The wrist of a polishing robot has a motor sticking out of its back, and it needs a watertight cover that comes off for service.

Take the wrist's rear face as datum; it lies 48 mm behind the axis on which the wrist swings. The face is an octagon, 94 mm across flats, with four M4 threads at ±12 along the swing axis and ±38.5 across it. A flat gasket, 0.4 mm when seated, goes between.

The motor is an octagon here, 60 mm across flats, and reaches 48 mm out from the face. Up to 39 mm out, its connectors stick out 39 mm from the centre, along the swing axis.

The wrist swings inside a fork: stay within 116 mm of the swing axis, and within 49 mm to either side. The cover gets water, compound and the odd knock, and the wrist must meet IP67. Weight counts at this end of the arm. We build 1,200 a year.

I continue the wrist's octagon as a cup, 56 mm long. Its far edge, rounded by 4 mm, then swings at about 112 mm from the axis, inside the fork's 116.

The room is 84 mm wide along the swing axis, where the connectors need it, and 66 across. It is 52 deep, which leaves 4 mm behind the motor. That puts thin walls at the sides, 5 mm at the rim and about 3.5 near the end, and 14 mm of metal above and below for the screws. These run outside the room, so their holes cannot leak into it, and their heads are sunk 10 mm. Room and holes are symmetrical, so the can fits either way round.

A sand casting in A356 is light, takes knocks and suits the volume without a costly die. Inside and outside taper for moulding. Only the rim is faced, because the gasket needs it flat.

The part in build123d (millimetres):

```python
"""Motor can. A faceted cup, its rim on z = 0."""

import functools
import math
from build123d import *

STOCK = 3
LEAD_IN = 0.5
DRILL_TIP = {140: 0.182, 118: 0.3}  # its height in diameters, by its angle
DRAFT = math.tan(math.radians(1.5))  # of the castings
CLEAR = {3: 3.4, 4: 4.5, 5: 5.5, 6: 6.6, 8: 9, 10: 11, 12: 13.5, 14: 15.5, 16: 18}
WRIST_HALF = 47
CAN_L = 56
CAN_END = 4
CAN_GRIP = 46


def up(x, y, z):
    return Pos(x, y, z)


def down(x, y, z):
    return Pos(x, y, z) * Rot(180, 0, 0)


def polar(r, angle):
    return r * math.cos(math.radians(angle)), r * math.sin(math.radians(angle))


def corners(points, radius=0):
    """The circles that round a polygon's corners; a third number is that corner's own radius."""
    circles = []
    for before, here, after in zip(points[-1:] + points[:-1], points, points[1:] + points[:1]):
        a, b = (Vector(*here[:2]) - Vector(*before[:2])).normalized(), (Vector(*after[:2]) - Vector(*here[:2])).normalized()
        r = math.copysign(here[2] if len(here) > 2 else radius, a.cross(b).Z)
        centre = Vector(*here[:2]) + Vector(-a.Y - b.Y, a.X + b.X) * (r / (1 + a.dot(b)))
        circles.append((centre.X, centre.Y, r))
    return circles


def octagon(flats, diagonal=None, radius=0):
    a = flats / 2
    b = (diagonal or flats) / math.sqrt(2) - a
    return corners([(a, -b), (a, b), (b, a), (-b, a), (-a, b), (-a, -b), (-b, -a), (b, -a)], radius)


def arcs(circles, inset=0, least=1.0):
    """Each circle's arc (x, y, r, from, to) on the outline moved in by inset; angles are those of the outward normal."""
    if len(circles) == 1:
        return [(*circles[0][:2], circles[0][2] - inset, 0, 360)]
    normals = [
        math.degrees(math.atan2(b[1] - a[1], b[0] - a[0]) - math.acos((a[2] - b[2]) / math.dist(a[:2], b[:2])))
        for a, b in zip(circles, circles[1:] + circles[:1])
    ]
    result = []
    for (x, y, r), start, end in zip(circles, normals[-1:] + normals[:-1], normals):
        sweep = (end - start) % 360 if r > 0 else -((start - end) % 360) if r < 0 else (end - start + 180) % 360 - 180
        kept = max(r - inset, min(r, least)) if r > 0 else min(r - inset, max(r, -least)) if r < 0 else 0
        dx, dy = polar((r - inset - kept) / math.cos(math.radians(sweep / 2)), start + sweep / 2)
        result.append((x + dx, y + dy, kept, start, start + sweep))
    return result


def outline(circles, inset=0):
    """The sketch inside those circles and their tangents."""
    parts = arcs(circles, inset)
    with BuildSketch() as sketch:
        if len(parts) == 1:
            with Locations(parts[0][:2]):
                Circle(parts[0][2])
        else:
            points = [[Vector(x, y) + Vector(*polar(r, a)) for a in (a0, (a0 + a1) / 2, a1)] for x, y, r, a0, a1 in parts]
            with BuildLine():
                for here, after in zip(points, points[1:] + points[:1]):
                    if (here[0] - here[2]).length > 1e-6:
                        ThreePointArc(*here)
                    Line(here[2], after[0])
            make_face()
    return sketch.sketch.face()


FEATURES = []  # the features drawn so far, with their sizes, for the machine programs


def note(kind, **sizes):
    FEATURES.append({"kind": kind, **sizes})


def prism(at, circles, height, mode=Mode.ADD):
    extrude(at * outline(circles), height, dir=Plane(at).z_dir, mode=mode)


def tapered(at, circles, levels, ease=(0, 0), mode=Mode.ADD):
    """A loft of one outline through levels (height, inset), its lower and upper edge rounded by ease."""
    with BuildPart(mode=Mode.PRIVATE) as feature:
        loft([at * Pos(0, 0, h) * outline(circles, inset) for h, inset in levels], ruled=True)
        for (h, _), r in zip((levels[0], levels[-1]), ease):
            if r:
                level = Plane(at).offset(h)
                fillet([e for e in feature.edges() if abs(level.to_local_coords(e @ 0.5).Z) < 1e-4], r)
    add(feature.part, mode=mode)


def drafted(at, circles, below, above, ease=(0, 0), mode=Mode.ADD):
    """A cast or moulded pad that narrows both ways from the parting."""
    tapered(at, circles, [(h, abs(h) * DRAFT) for h in sorted({-below, 0, above})], ease, mode)


def revolved(points, at=Pos(), mode=Mode.ADD, arc=360):
    """A profile (r, z) or (r, z, corner radius), anticlockwise, revolved about z."""
    revolve(at * Rot(90, 0, 0) * outline(corners(points)), Axis(at.position, Plane(at).z_dir), arc, mode=mode)


def faced(at, circles, stock=STOCK + 1):
    """A pad milled flat; the cutter runs out over its outline."""
    note("face", at=at, circles=circles, stock=stock)
    prism(at, circles, stock, Mode.SUBTRACT)


def sunk(places, profile):
    with BuildPart(mode=Mode.PRIVATE) as cutter:
        revolved(profile)
    with Locations(*places):
        add(cutter.part, mode=Mode.SUBTRACT)


def bored(places, d, depth, seat=False):
    """A flat-bottomed bore, counterbore or spot face; a seat is finished to H7 and has a lead-in."""
    places = places if isinstance(places, list) else [places]
    note("bore", places=places, d=d, depth=depth, seat=seat)
    mouth = [(d / 2, -LEAD_IN), (d / 2 + LEAD_IN, 0)] if seat else [(d / 2, 0)]
    sunk(places, [(0, -depth), (d / 2, -depth), *mouth, (0, 0)])


def drilled(places, d, depth, ream=False, tip=140):
    note("hole", places=places, d=d, depth=depth, ream=ream)
    sunk(places, [(0, -depth - DRILL_TIP[tip] * d), (d / 2, -depth), (d / 2, 0), (0, 0)])


CAN_HOLES = [(x, y) for x in (-12, 12) for y in (-38.5, 38.5)]
CAN_ROOM = corners([(s * x, s * y) for s in (1, -1) for x, y in [(42, -17), (42, 17), (26, 33), (-26, 33)]], 5)


@functools.cache
def motor_can_skin():
    with BuildPart() as part:
        tapered(Pos(), octagon(2 * WRIST_HALF, radius=12), [(-2, 0), (CAN_L, 3)], (0, 4))
    return part.part


@functools.cache
def motor_can_casting():
    with BuildPart() as part:
        add(motor_can_skin())
        drafted(up(0, 0, -2), CAN_ROOM, 0, CAN_L - CAN_END + 2, (0, 2), Mode.SUBTRACT)
    return part.part


with BuildPart() as part:
    add(motor_can_casting())
    faced(down(0, 0, 0), [(0, 0, 52)], 3)
    drilled([down(x, y, 0) for x, y in CAN_HOLES], CLEAR[4], CAN_GRIP + 1)
    bored([up(x, y, CAN_L) for x, y in CAN_HOLES], 7.5, CAN_L - CAN_GRIP)

result = part.part
```
